At the top of a robot's upper arm, a bracket carries the elbow servo behind the tube. The datum is the middle of the tube's end; "behind" and "below" count from there.

- Tube: aluminium, 25 mm square within 0.15 mm, wall 1.5 mm. Sideways holes of 4.5 mm lie 10 and 24 mm below the end, with a solid core inside.
- Servo: 33.5 mm high as it lies, 44 mm wide, its axis crosswise and level with the tube's end, at most 65 mm behind. Its base faces the tube, 44.75 mm from the axis, with four M2.5 threads, 20 mm apart in height and 16 mm across.
- The folded forearm comes within 55 mm behind the tube, below the servo.
- Peak torque 10 N m, both ways.
- The servo runs warm and needs a path for its heat.
- Leads are tied to both flanks.
- 40 a year, light, in damp air.

Torque and heat both want a short metal path, so I mill one piece from aluminium bar. A plastic bracket would insulate the servo.

Two cheeks, each 3.4 mm thick, clasp the tube in a 25.2 mm channel. That takes even the largest tube, and the cross screws draw the cheeks in on a smaller one. Those screws stand 14 mm apart, so 10 N m loads each with about 714 N. On the tube's two walls that is 714 / (2 x 1.5 x 4) = 60 MPa.

Behind the tube stands a 6 mm plate, which puts the servo's axis at 63 mm. Counterbores leave 3 mm under the four screw heads. A gusset runs along the servo's underside as a shelf; it backs the screws when the torque presses down, and carries heat to the tube. It tapers at 15 degrees to 4 mm and ends 51 mm behind the tube's middle, short of the folded forearm. Each flank has an M3 thread for the leads' ties.

The part in OpenSCAD (millimetres):

```openscad
// Elbow bracket.
// Drawn about the upper tube's end: cheeks clasp the tube, and a gusset carries the servo and leads its heat into the tube.

$fn = 96;
EPS = 0.01;

SIDES = [-1, 1];  // left, right
PITCH = 0.5;  // M3, ISO 261
CLEAR = [[2.5, 2.9], [4, 4.5]];  // ISO 273
SINK = 5;  // M2.5 counterbores
BIG_W = 33.5;
BIG_BOTTOM = [10, 8];
LINK = 25;  // square tube
ELBOW_PLATE = 6;
ELBOW_HALF = 16;
ELBOW_FIT = LINK + 0.2;  // takes the widest tube, and the cross screws draw the cheeks in
ELBOW_SLOPE = 15;  // of the gusset, degrees
ELBOW_TIP = 4;
ELBOW_FRONT = -9;
ELBOW_REACH = 51;  // of the gusset
ELBOW_HIGH = 16;
ELBOW_PINS = [-10, -24];
GUSSET_SCREW = [19, -23];  // on each side, for the ties of the leads
GUSSET_TAP = 6.5;
WALL_T = 3;

wall = LINK / 2 + ELBOW_PLATE;
shelf = -BIG_W / 2;

function gusset_z(y) = shelf - ELBOW_TIP - (ELBOW_REACH - y) * tan(ELBOW_SLOPE);

// A hole from the current place down its z.
module bore(diameter, depth) {
    translate([0, 0, -depth])
        cylinder(d = diameter, h = depth + EPS);
}

// Room for a screw's head above the current place.
module recess(diameter, height) {
    cylinder(d = diameter, h = height + EPS);
}

// A blind thread, with its core hole three pitches deeper.
module tap(size, depth) {
    bore(size, depth);
    bore(size - PITCH, depth + 3 * PITCH);
}

module block(xs, ys, zs) {
    translate([xs[0], ys[0], zs[0]])
        cube([xs[1] - xs[0], ys[1] - ys[0], zs[1] - zs[0]]);
}

module cross_holes(size, heights) {
    for (z = heights)
        translate([0, 0, z])
            rotate([0, 90, 0])
                cylinder(d = lookup(size, CLEAR), h = 3 * LINK, center = true);
}

module elbow_side() {
    polygon([
        [ELBOW_FRONT, 0],
        [ELBOW_FRONT, gusset_z(ELBOW_FRONT)],
        [ELBOW_REACH, gusset_z(ELBOW_REACH)],
        [ELBOW_REACH, shelf],
        [wall, shelf],
        [wall, ELBOW_HIGH],
        [LINK / 2, ELBOW_HIGH],
        [LINK / 2, 0]
    ]);
}

module elbow_bracket() {
    difference() {
        rotate([90, 0, 90])
            linear_extrude(2 * ELBOW_HALF, center = true)
                elbow_side();

        block([-ELBOW_FIT / 2, ELBOW_FIT / 2], [-LINK, LINK / 2], [gusset_z(-LINK), EPS]);

        // servo screws, with their heads on the tube's side
        for (x = SIDES, z = SIDES)
            translate([x * BIG_BOTTOM[1], wall - WALL_T, z * BIG_BOTTOM[0]])
                rotate([90, 0, 0]) {
                    bore(lookup(2.5, CLEAR), WALL_T + EPS);
                    recess(SINK, ELBOW_PLATE - WALL_T);
                }

        for (s = SIDES)
            translate([s * ELBOW_HALF, GUSSET_SCREW[0], GUSSET_SCREW[1]])
                rotate([0, s * 90, 0])
                    tap(3, GUSSET_TAP);

        cross_holes(4, ELBOW_PINS);
    }
}

elbow_bracket();
```
